Holds a microplate and carries it 198 mm sideways under a washing head. Datum: top face, middle of the plate's seat.

- Plate 127.76 x 85.48 mm, laid in from above by fingers or gripper; seat 128.3 to 128.6 x 86.1 to 86.4 mm.
- Driven and borne at the left by an 8 mm rod running front to rear at x -80, z -14, from y -48 through y 67; an M4 screw in its front end pulls it tight. A flat link screws on at (-68, 73, -7), M3.
- Two glide pads with 4 mm spigots at (-70, -53) and (69, -53); their seats at z -23.
- Centring lever on an M3 pivot at (-72, -38.5), turning 25 degrees. Its toe, 3.6 mm radius, enters the seat's front left corner; its tail and a 4 mm spring work below the top. Spring post M2 at (-87.5, -57).
- A tub rim passes at z -16, from y -46.2 to 46.2; it comes in from the right as far as x -69.9, short of the rod.
- Open under the wells for a magnet plate, 108 x 70 mm.
- Room: x -94 to 86, y -65 to 85.
- 100 N sideways; buffer, ethanol. 500 a year.

The plate's position depends on the seat, rod bore and pad seats agreeing, so I mill them in one piece of 6061 aluminium and anodise it against buffer.

The body is 14 mm thick, which leaves 2 mm over the tub rim. Only two feet and the rear lug reach lower, and they stay outside the tub. The feet flare by 30 degrees for stiffness.

The seat is 128.5 x 86.2 mm and 3.5 mm deep with a 1 mm lead-in at 45 degrees. A cutter cannot leave square inside corners, so each is relieved with a 3.2 mm radius and the plate bears on its sides. Broad reliefs across both directions let fingers or grippers reach the plate's edges. The front left corner has a 5.6 mm radius pocket for the lever's toe.

A window of 108 x 70 mm through the floor leaves room for a magnet plate under the wells and removes about 0.2 kg. At the left, the underside is cut away for rod and spring, and a notch lets the lever's tail through.

The part in build123d (millimetres):

```python
"""Carrier."""

import math
from typing import NamedTuple
from build123d import *

UP = (0, 0, 1)
DOWN = (0, 0, -1)
RIGHT = (1, 0, 0)
FRONT = (0, -1, 0)
BACK = (0, 1, 0)
CUT, BOTH = Mode.SUBTRACT, (-1, 1)
COARSE = {2: 0.4, 2.5: 0.45, 3: 0.5, 4: 0.7, 5: 0.8}
CUTTER_R = 3.2


class Holes(NamedTuple):
    """Like holes: their mouths, the way in, and whether they are drilled, flat-bottomed, reamed or tapped."""
    places: list
    way: tuple
    d: float
    depth: float
    kind: str = "drill"
    fine: float = 0
    sink: float = 0

    @property
    def pitch(self):
        return self.fine or COARSE[self.d]

    @property
    def pilot(self):
        """Diameter and depth of the drill that goes first."""
        if self.kind == "tap":
            return self.d - self.pitch, self.depth + 2 * self.pitch
        return (round(self.d - 0.2, 1), self.depth + 0.6) if self.kind == "ream" else (self.d, self.depth)


def level(places, z):
    return [(p[0], p[1], z) for p in places]


def at(frame, *point):
    return tuple(round(v, 4) for v in (frame * Pos(*point)).position)


def slope(degrees):
    return math.tan(math.radians(degrees))


NEST, NEST_DEPTH, LEAD_IN = (128.5, 86.2), 3.5, 1  # SBS nest
CARRIER_X, CARRIER_Y, CARRIER_H, FOOT_Z, LUG = (-90, 83), (-60, 67), 14, -23, 12
ROD_X = -80
ROD_Z = -14
ROD_D = 8
LINK_X = -68
LINK_Z = -7
LINK_Y = (73, 90)
PIVOT = (-72, -38.5)
TOE_R = 3.6
LEVER_POST = (-14.5, 3)
CARRIER_POST = (-87.5, -57)
LEVER_END = 25
NOTCH_Y = (at(Pos(*PIVOT) * Rot(Z=LEVER_END), *LEVER_POST)[1] - 1, 3)  # with no plate in the nest, the lever's post stops on the notch's front wall
PADS = [(-70, -53), (69, -53)]


def seats(places, way, frame=Pos()):
    """Locations whose -z points the way that a drill or a screw goes in."""
    return [frame * Plane(p, x_dir=BACK if way[0] else RIGHT, z_dir=-Vector(way)).location for p in places]


def drill(*groups):
    for g in groups:
        with Locations(*seats(g.places, g.way)):
            for d, depth in {(g.d, g.depth), g.pilot}:
                Cylinder(d / 2, depth, align=(Align.CENTER, Align.CENTER, Align.MAX), mode=CUT)
            if g.sink:
                Cone(g.d / 2, g.sink / 2, (g.sink - g.d) / 2, align=(Align.CENTER, Align.CENTER, Align.MAX), mode=CUT)


def block(x, y, z, r=0, mode=Mode.ADD):
    """A box between two x, two y and two z, with its upright corners rounded to r."""
    with BuildSketch(Plane.XY.offset(z[0])) as plan, Locations((sum(x) / 2, sum(y) / 2)):
        RectangleRounded(x[1] - x[0], y[1] - y[0], r) if r else Rectangle(x[1] - x[0], y[1] - y[0])
    extrude(plan.sketch, z[1] - z[0], mode=mode)


def span(size, middle=0):
    return middle - size / 2, middle + size / 2


def tongue(z, x, y):
    """A tab that stands out to the rear, with the cutter's radius at its roots."""
    with BuildSketch(Plane.XY.offset(z)) as outline:
        Polygon((x[0] - CUTTER_R, y[0]), (x[1] + CUTTER_R, y[0]), (x[1] + CUTTER_R, y[1]), (x[0] - CUTTER_R, y[1]), align=None)
        with Locations(*[(edge + s * CUTTER_R, y[0] + 20) for edge, s in zip(x, BOTH)]):
            SlotOverall(40, 2 * CUTTER_R, rotation=90, mode=CUT)
    return outline.sketch


def across(y):
    """The plane at that y, with x to the right and z up; it faces the front."""
    return Plane.XZ.offset(-y)


CARRIER_HOLES = [Holes([(*PIVOT, 0)], DOWN, 3, 6, "tap"), Holes([(*CARRIER_POST, 0)], DOWN, 2, 4, "tap"),
                 Holes([(LINK_X, LINK_Y[0], LINK_Z)], DOWN, 3, 8, "tap"), Holes(level(PADS, FOOT_Z), UP, 4, 5.5, "ream"),
                 Holes([(ROD_X, CARRIER_Y[0], ROD_Z)], BACK, 4.5, LUG), Holes([(ROD_X, CARRIER_Y[1], ROD_Z)], FRONT, ROD_D, LUG + 1, "ream")]
NEST_CORNERS = [(i * (NEST[0] / 2 - 1.5), j * (NEST[1] / 2 - 1.5)) for i in BOTH for j in BOTH]
FOOT_X, FOOT_FLARE = [(-84, -64), (63, 75)], (-FOOT_Z - CARRIER_H) * slope(30)

(left, right), (front, rear), nest = CARRIER_X, CARRIER_Y, (-NEST_DEPTH, 0)
with BuildPart() as carrier:
    block(CARRIER_X, CARRIER_Y, (-CARRIER_H, 0), 2.5)
    for (a, b), flare in zip(FOOT_X, (0, FOOT_FLARE)):
        with BuildSketch(across(front)):
            Polygon((a - flare, -CARRIER_H), (a, FOOT_Z), (b, FOOT_Z), (b + FOOT_FLARE, -CARRIER_H), align=None)
        extrude(amount=-LUG)
    block((left + 3, LINK_X + 5), (rear - LUG, rear), (ROD_Z - 6, -CARRIER_H))
    extrude(tongue(-CARRIER_H, span(10, LINK_X), (rear, LINK_Y[0] + 5)), CARRIER_H + LINK_Z)
    block((left - 5, ROD_X + 7.5), (front + LUG, rear - LUG), (-CARRIER_H, ROD_Z + 4.5), CUTTER_R, CUT)  # room for the rod
    block((left - 5, FOOT_X[0][0]), (front - 5, NOTCH_Y[0] + 5), (-CARRIER_H, -3), mode=CUT)  # room for the spring
    block((left - 5, ROD_X), NOTCH_Y, (-CARRIER_H, 0), CUTTER_R, CUT)  # notch for the lever's tail
    block(span(NEST[0]), span(NEST[1]), nest, 2, CUT)
    with BuildSketch(Plane.XY.offset(-LEAD_IN)):
        RectangleRounded(*NEST, 2)
    extrude(amount=LEAD_IN, taper=-45, mode=CUT)
    with BuildSketch(Plane.XY.offset(-NEST_DEPTH)):
        with Locations(*NEST_CORNERS):
            Circle(CUTTER_R)
        with Locations((-NEST[0] / 2, -NEST[1] / 2)):  # room for the lever's toe
            Circle(TOE_R + 2)
        with Locations((-5.5, 0)):  # finger and gripper reliefs
            RectangleRounded(71, 110, CUTTER_R)
        with Locations((0, 2)):
            RectangleRounded(149, 58, CUTTER_R)
        with Locations((72, 2)):
            Circle(6.5)
    extrude(amount=NEST_DEPTH, mode=CUT)
    block(span(108), span(70), (-CARRIER_H, 0), 6.5, CUT)  # window for a magnet plate
    block((62, 69.5), span(38), (-CARRIER_H, 0), CUTTER_R, CUT)
    drill(*CARRIER_HOLES)

result = carrier.part
```
